A drone's front wing has plastic skins only 1.1 mm thick, which would buckle between the ribs under a 3 g air load of about 1.4 kPa. This web ties the upper skin to the lower one along a line 20 mm ahead of the spar, from x 580 to x 1085 off the centre line, which is 521 mm along the wing. The room between the skins falls from about 38 mm to 31 mm over that length. Two ribs cross it, 170 and 356 mm from its inner end; they are 3 and 6 mm thick and are slotted from the top down to mid-height. The skins grow and shrink with heat. For 50 aircraft we need 100 a year.

The web has to hold two skins at a fixed distance, and carries almost nothing else. Rigid PET foam, 5 mm thick, does that at very little weight, and it can follow the plastic skins as they move with heat, where a stiff carbon or metal strip would strain the glue.

It is laser-cut flat. Both long edges are smooth curves taken from the skins' inner faces, less a 0.1 mm glue line, and are set by the tighter side of the 5 mm thickness, so the web never props the skins apart.

Where the two ribs cross, slots from below reach mid-height and interlock with the ribs' own slots. They are 3.4 and 6.4 mm wide. The halved joints let web and ribs be pushed together into a grid before the skins close, and the web stays in one piece over its full length.

The model, in CadQuery:

```python
"""Front skin web A."""

import math
import cadquery as cq

BOND = 0.1
WING_WALL = 1.1
TRAILING_EDGE = 4  # two skins and their bond
CAMBER, CAMBER_AT = 0.03, 0.4  # the aerofoil's mean line
FRONT = dict(rows=[(520, 298, 255, 42), (1600, 48, 166, 26)], point=(520, 298, 473), incidence=5, slope=-3.4)
FRONT.update(spar=((520, 382), (1600, 108)), ribs=(745, 925, 1250, 1400, 1545), rib_sheets=(3, 6, 3, 3, 6))
FRONT.update(web=(580, -20, 1085, -20))
SKIN_WEB = 5


def blend(rows, at):
    """The row at a value of the first column, on the straight line through both rows."""
    a, b = rows
    t = (at - a[0]) / (b[0] - a[0])
    return [p + (q - p) * t for p, q in zip(a[1:], b[1:])]


def steps(a, b, count):
    return [a + (b - a) * k / count for k in range(count + 1)]


def tan(degrees):
    return math.tan(math.radians(degrees))


def chord_z(wing, x, y):
    x0, y0, z0 = wing["point"]
    return z0 + (x - x0) * tan(wing["slope"]) - (y - y0) * tan(wing["incidence"])


def sunk(ring, at, wall):
    """The points of ring(at), moved into the body by wall, square to its surface."""
    here, ahead = ring(at), ring(at + 1e-3)
    n = len(here)
    middle, normals = sum(here, cq.Vector()) * (1 / n), []
    for k, p in enumerate(here):
        before, after = here[max(k - 1, 0)], here[min(k + 1, n - 1)]
        along = sum((d.normalized() for d in (p - before, after - p) if d.Length > 0), cq.Vector())
        normals.append(along.cross(ahead[k] - p).normalized())
    inward = math.copysign(wall, sum(v.dot(middle - p) for v, p in zip(normals, here)))
    return [p + v * inward for p, v in zip(here, normals)]


def foil(u, chord, thickness):
    """Height over the chord line at u of the chord: (underside, top)."""
    half = 5 * (thickness - 0.3 * TRAILING_EDGE) * (0.2969 * math.sqrt(u) - 0.126 * u - 0.3516 * u**2 + 0.2843 * u**3 - 0.1036 * u**4) + u * TRAILING_EDGE / 2
    line = CAMBER * chord * (1 - ((u - CAMBER_AT) / (CAMBER_AT if u < CAMBER_AT else 1 - CAMBER_AT)) ** 2)
    return line - half, line + half


ROUND_FOIL = [(1 - math.cos(k * math.pi / 36), k < 0) for k in range(-18, 19)]


def foil_wire(points):
    spline = cq.Edge.makeSpline(points, parameters=[float(k) for k in range(len(points))])
    return cq.Wire.assembleEdges([spline, cq.Edge.makeLine(points[-1], points[0])])


def foil_points(ring, at, wall):
    """The points of the room inside an aerofoil, which ends ahead of the trailing edge."""
    points = sunk(ring, at, wall)
    for end, near in ((0, 1), (-1, -2)):
        points[end] = points[end] + (points[near] - points[end]).normalized() * (1.15 * wall)
    return points


def wing_ring(wing, x):
    nose, chord, thickness = blend(wing["rows"], x)
    return [cq.Vector(x, nose + u * chord, chord_z(wing, x, nose + u * chord) + foil(u, chord, thickness)[top]) for u, top in ROUND_FOIL]


def inside(wing):
    """The room that ribs fill."""
    wall = WING_WALL + BOND
    rows = wing["rows"]
    wires = []
    for x in steps(rows[0][0] - 5 - wall, rows[-1][0], 2):
        points = foil_points(lambda at: wing_ring(wing, at), x, wall)
        wires.append(foil_wire([cq.Vector(x, p.y, p.z) for p in points]))
    return cq.Solid.makeLoft(wires)


def section_lines(solid, plane):
    """A solid's section as short lines, in the plane's own x and y."""
    lines = []
    for edge in cq.Face.makePlane(6000, 6000, plane.origin, plane.zDir).intersect(solid).Edges():
        count = 1 if edge.geomType() == "LINE" else 360
        points = [plane.toLocalCoords(p) for p in edge.positions(steps(0, 1, count))]
        lines += [(a.x, a.y, b.x - a.x, b.y - a.y) for a, b in zip(points, points[1:])]
    return lines


def reach(lines, start, way):
    """The point where a ray first meets the lines."""
    best = math.inf
    for x, y, dx, dy in lines:
        cross = way[0] * dy - way[1] * dx
        if cross and -1e-6 <= ((x - start[0]) * way[1] - (y - start[1]) * way[0]) / cross <= 1 + 1e-6:
            t = ((x - start[0]) * dy - (y - start[1]) * dx) / cross
            if t > 0:
                best = min(best, t)
    return (start[0] + best * way[0], start[1] + best * way[1])


def edges_within(solid, plane, thickness, stations):
    """Lower and upper edge, at these x, of a plate about that plane which touches the solid's faces from inside."""
    planes = [cq.Plane(plane.toWorldCoords((0, 0, z)), plane.xDir, plane.zDir) for z in (thickness / 2, -thickness / 2)]
    cuts = [section_lines(solid, p) for p in planes]
    return ([max(reach(c, (x, -2000), (0, 1)) for c in cuts) for x in stations], [min(reach(c, (x, 2000), (0, -1)) for c in cuts) for x in stations])


def skin_z(wing, x, y):
    """Heights of a panel's underside and top."""
    nose, chord, thickness = blend(wing["rows"], x)
    return [chord_z(wing, x, y) + h for h in foil(min(max((y - nose) / chord, 0), 1), chord, thickness)]


def midway(wing, x, y):
    return cq.Vector(x, y, sum(skin_z(wing, x, y)) / 2)


def spar_frame(wing, x):
    """The plane square to the spar at x: its x aft, its y up, its z outboard."""
    a, b = (midway(wing, *p) for p in wing["spar"])
    way = (b - a).normalized()
    return cq.Plane(a + way * ((x - a.x) / way.x), cq.Vector(0, 0, 1).cross(way), way)


def in_wing(wing, x, offset):
    """Height midway between the skins, so far aft of the spar; in the plane square to the spar."""
    frame = spar_frame(wing, x)
    p = frame.toWorldCoords((offset, 0, 0))
    return frame.toLocalCoords(midway(wing, p.x, p.y)).y


def skin_web_frame(wing):
    """x outboard along the web, y up. And the web's length."""
    x0, aft0, x1, aft1 = wing["web"]
    a, b = spar_frame(wing, x0).toWorldCoords((aft0, 0, 0)), spar_frame(wing, x1).toWorldCoords((aft1, 0, 0))
    return cq.Plane(a, b - a, (b - a).cross(spar_frame(wing, 0).yDir)), (b - a).Length


wing = FRONT
frame, length = skin_web_frame(wing)
lower, upper = edges_within(inside(wing), frame, SKIN_WEB, steps(0, length, 14))

web = (
    cq.Workplane("XY")
    .spline(lower)
    .lineTo(*upper[-1])
    .spline(upper[::-1])
    .close()
    .extrude(SKIN_WEB / 2, both=True)
)

# the web is halved into the ribs it meets
x0, aft0, x1, aft1 = wing["web"]
for x, sheet in zip(wing["ribs"], wing["rib_sheets"]):
    share = (x - x0) / (x1 - x0)
    if 0 < share < 1:
        height = in_wing(wing, x, aft0 + share * (aft1 - aft0))
        slot = cq.Workplane("XY").box(sheet + 4 * BOND, height + 2 * BOND + 60, 2 * SKIN_WEB, centered=(True, False, True))
        web = web.cut(slot.translate((share * length, -60, 0)))

result = web
```
